This is the top cover of a delivery drone's body. It keeps rain and sun off the electronics and comes off for service. Heights are from the seam plane, x is across and y toward the tail, from the body's centre.

The body below has twelve sides, with corners at (±57, ±163), (±81, ±124) and (±124, ±81) mm. Lugs with M2.5 threads end 2 mm inside the rim. Their axes leave it 5 mm up, at (74.4, 134.5), (−69.7, 142.2), (69.7, −142.2) and (−74.4, −134.5), square to the short slanting sides.

Under the cover sit a satellite receiver, 58 mm across and 47.5 mm high, centred at y = −74, and a flight controller at the centre, 47 mm high. The receiver must see the sky through the cover. A separate air scoop is bonded in at the top; its kite-shaped mouth has corners at (0, −36), (±30, 25) and (0, 38). We build 200 a year.

A large, thin cover that must pass satellite signals and stand in the sun suggests ASA. At 200 a year I thermoform it: one mould face is enough, where injection would need a large two-part tool.

Forming needs sides that release, so the skirt leans in by 3° from the twelve-sided rim. It starts 0.3 mm above the seam. The wall is 1.6 mm at the rim and about 1.35 mm over the top.

The roof rises to about 80 mm at the middle and falls toward nose and tail, which clears the receiver and the controller. A flat sheet this thin would flap, so the roof is a curved dome between two creased shoulders, with flat facets on the flanks. After forming, the scoop's mouth is trimmed out with 5 mm corners, and four 2.9 mm holes are drilled square to the slanting sides at the lugs.

CAD program (CadQuery, mm):

```python
"""Canopy. The seam plane lies at z = 449.5 (RIM_Z); x and y are the brief's."""

import math
import cadquery as cq

CLEAR = {2: 2.4, 2.5: 2.9, 3: 3.4, 4: 4.5, 5: 5.5}
PLATE_T = 2.5
RIM_Z = 449.5
ROOF_Z = RIM_Z + PLATE_T
CHEEK_SCREW_AT = (65, 134)
SEAM = 0.3
RIM = ((57, 163), (81, 124), (124, 81))
CANOPY = (
    (-166, 456, (27, 456), (49, 456), (63, 453)),
    (-140, 480, (33, 478), (61, 472), (76, 462)),
    (-105, 502, (37, 497), (71, 487), (90, 474)),
    (-70, 517, (36, 509), (70, 498), (100, 485)),
    (-35, 527, (33, 515), (64, 502), (107, 494)),
    (0, 530, (31, 515), (61, 501), (111, 501)),
    (35, 527, (30, 513), (59, 499), (116, 501)),
    (75, 517, (28, 505), (56, 493), (126, 489)),
    (110, 501, (27, 493), (53, 485), (128, 474)),
    (140, 479, (27, 476), (51, 472), (128, 457)),
    (166, 455, (27, 455), (50, 454), (128, 441)),
)
CANOPY_WALL, CANOPY_DROP, CANOPY_DRAFT, CANOPY_BAND, CANOPY_CORNER, SHOULDER_LEAN = 1.6, 1.35, 3, 9, 4, 18  # the wall at the rim, and over the top
CANOPY_WAIST, CANOPY_PEAK, FORE_HORN, AFT_HORN = (114, 30, 466), (91, 24, 502), (103, -45, 487), (81, 124, 466)  # corners of a flank's flat facets
SCOOP = ((0, -36), (30, 25), (0, 38), (-30, 25))
SCOOP_CORNER = 5
SCOOP_LOW = 507
LUG_SCREW_Z = 2.5
LUG_SCREW_AT = -4.5


def four(x, y):
    return [(i * x, j * y) for i in (1, -1) for j in (1, -1)]


def mirrored(half):
    return [*half, *((-x, y) for x, y in reversed(half))]


def all_round(quarter):
    """A closed outline, anticlockwise, from its corners in the first quadrant."""
    return mirrored([*((x, -y) for x, y in quarter), *reversed(quarter)])


def inset(points, by):
    """An anticlockwise outline moved inward, with mitred corners."""
    moved = []
    for a, b, c in zip([points[-1], *points], points, [*points[1:], points[0]]):
        n, m = (cq.Vector(p[1] - q[1], q[0] - p[0]).normalized() for p, q in ((a, b), (b, c)))
        moved.append((cq.Vector(b) + (n + m) * (by / (1 + n.dot(m)))).toTuple()[:2])
    return moved


def faceted(levels):
    """A ruled solid through outlines, each at its height."""
    wires = [cq.Wire.makePolygon([cq.Vector(x, y, z) for x, y in points], close=True) for z, points in levels]
    return cq.Workplane(obj=cq.Solid.makeLoft(wires, True))


def even(rows, count):
    """Rows at even steps of their first column, on curves that pass through the given ones without overshoot."""
    rates = [[(v - u) / (b[0] - a[0]) for u, v in zip(a, b)] for a, b in zip(rows, rows[1:])]
    slopes = [rates[0], *([2 * p * q / (p + q) if p * q > 0 else 0 for p, q in zip(a, b)] for a, b in zip(rates, rates[1:])), rates[-1]]
    out = []
    for i in range(count):
        at = rows[0][0] + (rows[-1][0] - rows[0][0]) * i / (count - 1)
        k = max(j for j in range(len(rows) - 1) if rows[j][0] <= at)
        h = rows[k + 1][0] - rows[k][0]
        t = (at - rows[k][0]) / h
        out.append([(1 + 2 * t) * (1 - t) ** 2 * a + t * (1 - t) ** 2 * h * p + t * t * (3 - 2 * t) * b + t * t * (t - 1) * h * q for a, b, p, q in zip(rows[k], rows[k + 1], slopes[k], slopes[k + 1])])
    return out


def facing(x, y):
    """The way that the side or the cheek at x, y looks."""
    (x0, y0), (x1, y1), _ = RIM
    heading = math.degrees(math.atan2(x1 - x0, y0 - y1)) * (abs(y) > y1)
    return math.copysign(heading if x > 0 else 180 - heading, y)


def canopy_hood(drop, wall):
    """One convex nose with a ridge, which parts into a dome and two creased shoulders."""
    sections, foot = [], RIM_Z - 12
    for y, ridge, *rest in even([(y, ridge, *(v for p in half for v in p)) for y, ridge, *half in CANOPY], 16):
        half = [(0, ridge), *zip(rest[::2], rest[1::2])]
        half.append((half[-1][0] + (half[-1][1] - foot) * math.tan(math.radians(SHOULDER_LEAN)), foot))
        right, left = ([cq.Vector(side * x * (1 - wall / 130), y * (1 - wall / 500), z - drop) for x, z in half] for side in (1, -1))
        domes = [cq.Edge.makeSpline(points, parameters=[0, 1, 2]) for points in (right[:3], left[2::-1])]
        corners = [*right[2:], *left[:1:-1]]
        lines = [cq.Edge.makeLine(a, b) for a, b in zip(corners, corners[1:])]
        sections.append(cq.Wire.assembleEdges([domes[0], *lines, domes[1]]))
    return cq.Workplane(obj=cq.Solid.makeLoft(sections))


def above(a, b, c, drop):
    """The space above the plane through three corners, lowered by the drop."""
    along = cq.Vector(b) - cq.Vector(a)
    normal = along.cross(cq.Vector(c) - cq.Vector(a))
    plane = cq.Plane(origin=a, xDir=along, normal=normal * math.copysign(1, normal.z))
    return cq.Workplane(plane).workplane(offset=-drop).rect(1000, 1000).extrude(500)


def canopy_form(drop=0.0, wall=0.0):
    """The canopy as one solid: the hood and two horns, trimmed by the rim's band and the flanks' facets. With a drop and a wall, the room under it."""
    slope, low = math.tan(math.radians(CANOPY_DRAFT)), -8 if wall else SEAM
    skirt = faceted([(RIM_Z + h, inset(all_round(RIM), wall + h * slope)) for h in (low, 90)])
    skirt = (
        skirt.edges()
        .filter(lambda e: abs(e.Center().y) > RIM[0][1] - 10 and e.BoundingBox().zlen > 1)
        .fillet(CANOPY_CORNER - wall)
    )
    cheek, fore, aft = ((x, y, RIM_Z + CANOPY_BAND) for x, y in inset(all_round(RIM), CANOPY_BAND * slope)[1:4])
    horn = (
        cq.Workplane("XY", origin=(RIM[1][0], -RIM[1][1], RIM_Z - 10))
        .box(60, 160, 45, centered=False)
        .cut(above(cheek, fore, FORE_HORN, drop))
    )
    flank = side = cq.Workplane("XY", origin=(RIM[0][0], -200, RIM_Z - 20)).box(100, 400, 120, centered=False)
    for corners in ((fore, aft, CANOPY_WAIST), (fore, CANOPY_WAIST, CANOPY_PEAK), (CANOPY_WAIST, aft, CANOPY_PEAK)):
        flank = flank.intersect(above(*corners, drop))
    shoulder = side.intersect(above(CANOPY_PEAK, aft, AFT_HORN, drop))
    trim = skirt.cut(flank).cut(shoulder).cut(flank.mirror("YZ")).cut(shoulder.mirror("YZ"))
    return (
        canopy_hood(drop, wall)
        .union(horn, clean=False)
        .union(horn.mirror("YZ"), clean=False)
        .intersect(trim)
    )


def canopy_lugs():
    """Where each lug stands: inside a short slanting side, its +x square to the rim."""
    return [cq.Location((x, y, ROOF_Z), (0, 0, 1), facing(x, y)) for x, y in four(*CHEEK_SCREW_AT)]


def canopy_screws():
    """Where each screw's head bears on the rim, +z outward."""
    (x0, y0), (x1, y1), _ = RIM
    reach = (cq.Vector(x0, y0) - cq.Vector(CHEEK_SCREW_AT)).dot(cq.Vector(y0 - y1, x1 - x0).normalized())
    reach -= (PLATE_T + LUG_SCREW_Z - 2.8) * math.tan(math.radians(CANOPY_DRAFT))
    return [lug * cq.Location((reach, LUG_SCREW_AT, LUG_SCREW_Z), (0, 1, 0), 90) for lug in canopy_lugs()]


skin, room = canopy_form(), canopy_form(CANOPY_DROP, CANOPY_WALL)
mouth = (
    cq.Workplane("XY", origin=(0, 0, SCOOP_LOW - 10))
    .polyline(SCOOP)
    .close()
    .extrude(50)
    .edges("|Z")
    .fillet(SCOOP_CORNER)
)
part = skin.cut(room).cut(mouth)
for screw in canopy_screws():
    part = part.cut(cq.Workplane(cq.Plane(screw)).circle(CLEAR[2.5] / 2).extrude(3, both=True))

result = part
```
